Design the grip for the lift adjuster of an arm support. Users turn it up to 18 turns to go from the weakest to the strongest setting, with about 1.5 N m, and some have weak hands.

It goes on the top end of an upright 8 mm steel rod. The rod has a 3 mm cross hole 6 mm below its end, and a slotted spring pin 3 x 40 goes through it and the grip. Nothing may stick out that catches a sleeve. Wiped with disinfectant in a clinic. The maker needs 200 a year and will not buy a mould.

A T-shape lets weak hands push with fingers on both sides. On a 60 mm bar they act about 50 mm apart, so 1.5 N m takes 30 N on each side. The bar is 18 thick, and its long edges are rounded by 5 mm.

The rod enters a 24 mm deep socket through a 16 mm hub. The bore is 8.3, which leaves room for a printed surface, and the wall round it is 3.8 mm in the hub and 4.8 on each side in the bar. The pin lies along the bar, 18 mm up. There it has about 16 mm of plastic on each side of the rod, and at 40 long it ends 10 mm inside the bar's ends.

Printing in PA12 needs no mould, and makes the long pin hole and the rounded shape in one go.

A cloth can't clean a hole 3 wide and 10 deep, and the pin leaves one at each end of the bar, so both are filled flush with stiff epoxy once the pin is in. Under the hub, the bore's mouth leaves a groove 0.8 wide round the rod, with a gap of 0.15 above it, and the same epoxy fills that groove flush. To take the grip off again, the epoxy over the pin has to be drilled out. Printed PA12 is also rough and slightly porous and would hold dirt, so the grip is vapour-smoothed before it is fitted.

CAD program (OpenSCAD, mm):

```openscad
// Handle, printed in PA12 and vapour-smoothed.

$fn = 96;

ROD_D = 8;
HANDLE_L = 60;
HANDLE_T = 18;
HANDLE_H = 24;
HANDLE_HUB = 16;
HANDLE_HUB_H = 8;
HANDLE_SOCKET = 24;
HANDLE_PIN = 18;
EDGE_R = 5;
SINK_R = ROD_D / 2 + 0.8;
eps = 0.01;

top = HANDLE_HUB_H + HANDLE_H;
x = HANDLE_L / 2;

function unit(v) = v / norm(v);

// Arc that rounds corner p between its neighbours a and b, counterclockwise.
function arc(a, p, b, r, steps = 24) =
    let (
        u = unit(a - p),
        v = unit(b - p),
        half = acos(u * v) / 2,
        centre = p + unit(u + v) * r / sin(half),
        from = p + u * r / tan(half) - centre,
        start = atan2(from[1], from[0]),
        turn = 180 - 2 * half
    )
    [for (i = [0 : steps])
        let (t = start + turn * i / steps)
        centre + r * [cos(t), sin(t)]];

// A closed profile through (x, y) corners; the third number rounds that corner.
module outline(corners) {
    n = len(corners);
    xy = [for (c = corners) [c[0], c[1]]];
    polygon([for (i = [0 : n - 1])
        each arc(xy[(i + n - 1) % n], xy[i], xy[(i + 1) % n], corners[i][2])]);
}

// The convex grip, with both faces rounded over all around.
module grip() {
    steps = 24;
    rotate([90, 0, 0])
        hull()
            for (i = [0 : steps]) {
                a = 90 * i / steps;
                linear_extrude(height = HANDLE_T - 2 * EDGE_R * (1 - sin(a)), center = true)
                    offset(delta = -EDGE_R * (1 - cos(a)))
                        outline([
                            [-x, top, 8],
                            [-x, HANDLE_HUB_H + 4, 7],
                            [-HANDLE_HUB, HANDLE_HUB_H, 30],
                            [HANDLE_HUB, HANDLE_HUB_H, 30],
                            [x, HANDLE_HUB_H + 4, 7],
                            [x, top, 8]
                        ]);
            }
}

difference() {
    union() {
        grip();
        cylinder(h = HANDLE_HUB_H + HANDLE_H / 2, d = HANDLE_HUB);
    }

    // rod socket, countersunk at its mouth
    translate([0, 0, -eps]) {
        cylinder(h = HANDLE_SOCKET + eps, r = ROD_D / 2 + 0.15);
        cylinder(h = SINK_R + eps, r1 = SINK_R + eps, r2 = 0);
    }

    // both ends are filled flush with epoxy once the pin is in
    translate([0, 0, HANDLE_PIN])
        rotate([0, 90, 0])
            cylinder(h = HANDLE_L + 2, r = 1.5, center = true);
}
```
